All negative leads of a 16-motor drone meet on this part, in a closed bay between two decks. Datum is the aircraft's centre; angles repeat every 45°.

It rests on eight insulators, 20 mm in diameter and 20 mm high, with M5 inserts 9 mm deep, at radius 196 mm and 13°. At about the same radius, a battery lead arrives at -13°, with a cable lug 21 mm wide. Two motor leads arrive at 18.9° and 26.1°, with lugs 16 mm wide. Lugs are 3 mm thick with holes for M8.

A battery gives 205 A in hover and 500 A at peak; a motor lead takes half of that. Contactors reach out to radius 179 mm, and arm tubes begin at 262 mm. Leads are connected from above only. The bay may get damp. We build 40 aircraft a year.

Sources and loads alternate round a circle, so the conductor is a closed ring: current takes the short way to the nearest motors, and a missing battery is made up from both sides. It is laser cut from 8 mm copper and tinned against damp.

The ring is centred on the insulators' radius of 196 mm and 24 mm wide. Its inner edge, at 184 mm, clears the contactors by 5 mm.

The 24 terminals are M8 threads in the bar itself, since nobody can hold a nut below. Eight millimetres of copper give a thread one diameter long. Beside such a hole 16 x 8 = 128 mm² remain, so even a battery's full 500 A makes only 3.9 A/mm², and hover 1.6.

Neighbouring motor terminals are 24.6 mm apart, which leaves more than 8 mm between their lugs. Eight 5.5 mm holes take the M5 screws into the insulators.

CAD program (build123d, mm):

```python
"""Minus busbar."""

from functools import cache
from math import cos, hypot, radians, sin
from build123d import *

ARMS = 8
STEP = 360 / ARMS
CLEAR = {3: 3.4, 4: 4.5, 5: 5.5, 6: 6.6, 8: 9}  # ISO 273, medium
MINUS_R = 196
BUS_W = 24
BUS_T = 8
INSULATOR_D = 20
ARM_MINUS_TURN, PACK_MINUS_TURN = 3.6, -13  # degrees: the motor terminals lie to either side of 22.5, the battery terminal is counted from 0


def polar(r, angle):
    return r * cos(radians(angle)), r * sin(radians(angle))


MINUS_MOUNTS = [polar(MINUS_R, STEP * k - PACK_MINUS_TURN) for k in range(ARMS)]
MINUS_TERMINALS = [polar(MINUS_R, STEP * k + turn) for k in range(ARMS) for turn in (PACK_MINUS_TURN, STEP / 2 - ARM_MINUS_TURN, STEP / 2 + ARM_MINUS_TURN)]


def busbar(radius, terminals, mounts):
    """A ring with a terminal for each controller and for each pack; a mount that lies inside the ring gets an ear."""
    with BuildPart() as bar:
        with BuildSketch():
            Circle(radius + BUS_W / 2)
            Circle(radius - BUS_W / 2, mode=Mode.SUBTRACT)
            for ear in (Vector(p) for p in mounts if hypot(*p) < radius - BUS_W / 2):
                SlotCenterPoint(ear.normalized() * (ear.length + radius) / 2, ear, INSULATOR_D)
        extrude(amount=BUS_T)
        with Locations(*terminals):
            Hole(8 / 2)  # M8
        with Locations(*mounts):
            Hole(CLEAR[5] / 2)
    return bar.part


@cache
def make_minus_busbar():
    return busbar(MINUS_R, MINUS_TERMINALS, MINUS_MOUNTS)


result = make_minus_busbar()
```
